This cover hides two servo motors and their cables on the shoulder of a robot, against coolant mist and chips. The datum is the shoulder axis where it meets the flat wall, with x forward, z up and h out from the wall. The wall's face spans x = −254 to 120 and z = −160 to 117 mm, and M6 threads lie at (x, z) = (−263, −30), (−249, −112), (129, −40) and (115, −112). One motor lies on the datum axis, 150 mm across to h = 236, with a 46 mm cap to h = 250. The other, also 150 mm across, stands upright at x = −153, h = 126; it rises from a deck below the wall's face to z = 22, and cables come up beside it. Cables and a motor plug reach up to z = 98. Round the axis the wall has a boss, 212 mm across, to h = 22. A rib from x = 5 to 37 braces the wall on the deck, and stands out to h = 106 at its foot. 1,500 are needed a year.

One moulding over both motors avoids a joint between two covers. I use ABS with a 3 mm wall. The rim follows the wall's face, and the sides narrow by about 2° or more toward the end, which also releases them from the mould.

The end is a shallow dome of 420 mm radius, 284 mm from the wall at its crown. The motor on the axis settles that: inside, there is still about 16 mm over the edge of its body. A crease of 8 mm radius rounds the dome's border.

The upright motor, the rib and the cables have to come in from below. The underside is therefore open below z = −95, from x = −236 to 48 and out to h = 215, which leaves 14 mm past the motor. The notch starts at the rim, so it needs no slide in the tool. But about 400 cm² stay open round the motor, and coolant mist can rise through that: the cover keeps off chips and splashes from above, not mist. I therefore ask the motors' designer to seal both motors to IP54, with their caps and plugs: sealant under each cap, and NBR round the cable entries, since the oil in coolant swells EPDM. Their own seals then keep the mist out of them, and only once they have these may the cover be made like this.

Four ears, 5 mm thick, take M6 screws through steel sleeves in 8.5 mm holes.

The model, in CadQuery:

```python
"""Shoulder cover. The origin is the brief's datum; x points forward, y down (the brief's -z) and z out from the wall (its h)."""

import math
import cadquery as cq

DRAFT = 2  # degrees, on the ears
COVER_WALL, EAR_WIDTH, EAR_T = 3, 16, 5
SLEEVES = {4: (6, 9), 5: (7, 11), 6: (8, 13)}
SLEEVE_PLAY = 0.5


def flipped(points):
    """The same points, seen from the other side."""
    return tuple((x, -y) for x, y in points)


def section(x, y0, y1, z0, z1, n, mid):
    """The outline across X at x: y0 to y1 wide at height mid, z0 to z1 high. n: (above, below), 2 an ellipse, 6 nearly square."""
    y, half, edges = (y0 + y1) / 2, (y1 - y0) / 2, []
    for high, power in zip((z1 - mid, z0 - mid), n):
        turns = [k * math.pi / 400 for k in range(401)]
        rise = [abs(math.sin(t)) ** (2 / power) if 0 < k < 400 else 0 for k, t in enumerate(turns)]
        fine = [
            cq.Vector(x, y + half * math.copysign(abs(math.cos(t)) ** (2 / power), math.cos(t)), mid + high * r)
            for t, r in zip(turns, rise)
        ]
        run = [0]
        for a, b in zip(fine, fine[1:]):
            run.append(run[-1] + (b - a).Length)
        points = [fine[0]]
        for k in range(1, 12):
            s = run[-1] * k / 12
            i = sum(r <= s for r in run) - 1
            points.append(fine[i] + (fine[i + 1] - fine[i]) * ((s - run[i]) / (run[i + 1] - run[i])))
        points.append(fine[-1])
        ways = [cq.Vector(0, 0, way * high).normalized() * (run[-1] / 12) for way in (1, -1)]
        edges.append(cq.Edge.makeSpline(points, tangents=ways, parameters=list(range(13)), scale=False))
    return cq.Wire.assembleEdges(edges)


def even(rows):
    """Rows at even steps, on curves that pass through the given ones and never overshoot them."""
    flat = [(*r[:5], *r[5], r[6]) for r in rows]
    steps = [math.hypot(b[0] - a[0], max(abs(v - u) for u, v in zip(a[1:5], b[1:5]))) for a, b in zip(flat, flat[1:])]
    rates = [[(v - u) / h for u, v in zip(a, b)] for a, b, h in zip(flat, flat[1:], steps)]
    slopes = [
        rates[0],
        *([2 * p * q / (p + q) if p * q > 0 else 0 for p, q in zip(a, b)] for a, b in zip(rates, rates[1:])),
        rates[-1],
    ]
    out, count = [], min(max(round(sum(steps) / 15), 20), 40)
    for i in range(count):
        s, k = i * sum(steps) / (count - 1), 0
        while k < len(steps) - 1 and s > steps[k]:
            s, k = s - steps[k], k + 1
        t, h = s / steps[k], steps[k]
        r = [
            (1 + 2 * t) * (1 - t) ** 2 * a + t * (1 - t) ** 2 * h * p + t * t * (3 - 2 * t) * b + t * t * (t - 1) * h * q
            for a, b, p, q in zip(flat[k], flat[k + 1], slopes[k], slopes[k + 1])
        ]
        out.append((*r[:5], (r[5], r[6]), r[7]))
    return out


def body(rows, wall=0):
    """A smooth solid along x, through rows (x, y0, y1, z0, z1, n, mid). With wall: the room inside it, open at both ends."""
    if wall:
        beside = [(rows[max(k - 1, 0)], rows[min(k + 1, len(rows) - 1)]) for k in range(len(rows))]
        rows = [
            (r[0], *(r[i] + wall * math.hypot(1, (b[i] - a[i]) / (b[0] - a[0])) * (1 if i % 2 else -1) for i in range(1, 5)), *r[5:])
            for r, (a, b) in zip(rows, beside)
        ]
        first, *between, last = rows
        rows = [(first[0] - 1, *first[1:]), *between, (last[0] + 1, *last[1:])]
    return cq.Solid.makeLoft([section(*r) for r in even(rows)])


SHOULDER_ROWS = [
    (0, -254, 120, -160, 117, (2.6, 4), 0),
    (120, -250, 108, -156, 113, (2.55, 3.8), 0),
    (284, -243, 90, -149, 107, (2.45, 3.5), 0),
]
SHOULDER_CROWN, CROWN_EDGE = 420, 8  # radius of its end, and of the crease round that
SHOULDER_EARS = ((-263, -30), (-249, -112), (129, -40), (115, -112))  # x, z
SHOULDER_NOTCH = (-236, 48, 215, -95)  # x from and to, h to, z below which it is open


def shoulder_rows():
    return [(y, -x1, -x0, z0, z1, n, mid) for y, x0, x1, z0, z1, n, mid in SHOULDER_ROWS]


# rows run along z; their y is the cover's -x, their z its -y
UPRIGHT = cq.Plane(origin=(0, 0, 0), xDir=(0, 0, 1), normal=(0, -1, 0))


def ears(points, reach=18):
    """Screw ears on the rim, each tied back toward the cover's middle."""
    x0, y0 = (sum(p[i] for p in points) / len(points) for i in (0, 1))
    tabs = cq.Workplane()
    for x, y in points:
        toward_middle = cq.Plane(origin=(x, y, 0), xDir=(x0 - x, y0 - y, 0), normal=(0, 0, 1))
        tabs = tabs.add(
            cq.Workplane(toward_middle)
            .center(reach / 2, 0)
            .slot2D(reach + EAR_WIDTH, EAR_WIDTH)
            .extrude(EAR_T, taper=DRAFT)
        )
    return tabs


def crowned(rows, crown, wall=0):
    """A barrel that ends in a shallow dome of radius crown, with a crease round it. With wall: the room inside it."""
    end, y0, y1, z0, z1 = rows[-1][:5]
    dome = (
        cq.Workplane()
        .sphere(crown - wall)
        .rotate((0, 0, 0), (0, 1, 0), 90)
        .translate(UPRIGHT.toWorldCoords((end - crown, (y0 + y1) / 2, (z0 + z1) / 2)))
    )
    return (
        cq.Workplane(obj=body(rows, wall).moved(cq.Location(UPRIGHT)))
        .intersect(dome)
        .faces("%SPHERE")
        .edges()
        .fillet(CROWN_EDGE - wall)
    )


screws = flipped(SHOULDER_EARS)
outer = crowned(shoulder_rows(), SHOULDER_CROWN)
for ear in ears(screws).vals():
    outer = outer.union(cq.Workplane(obj=ear))
room = crowned(shoulder_rows(), SHOULDER_CROWN, COVER_WALL)

sleeve_holes = (
    cq.Workplane(origin=(0, 0, -1))
    .pushPoints(screws)
    .circle((SLEEVES[6][0] + SLEEVE_PLAY) / 2)
    .extrude(EAR_T + 2)
)

# Over both motors; the upright one and the cables come up through its notch.
x0, x1, reach, low = SHOULDER_NOTCH
notch = (
    cq.Workplane(origin=((x0 + x1) / 2, 60 - low, -1))
    .rect(x1 - x0, 120)
    .extrude(reach + 1, taper=1)
)

result = outer.cut(room).cut(sleeve_holes).cut(notch)
```
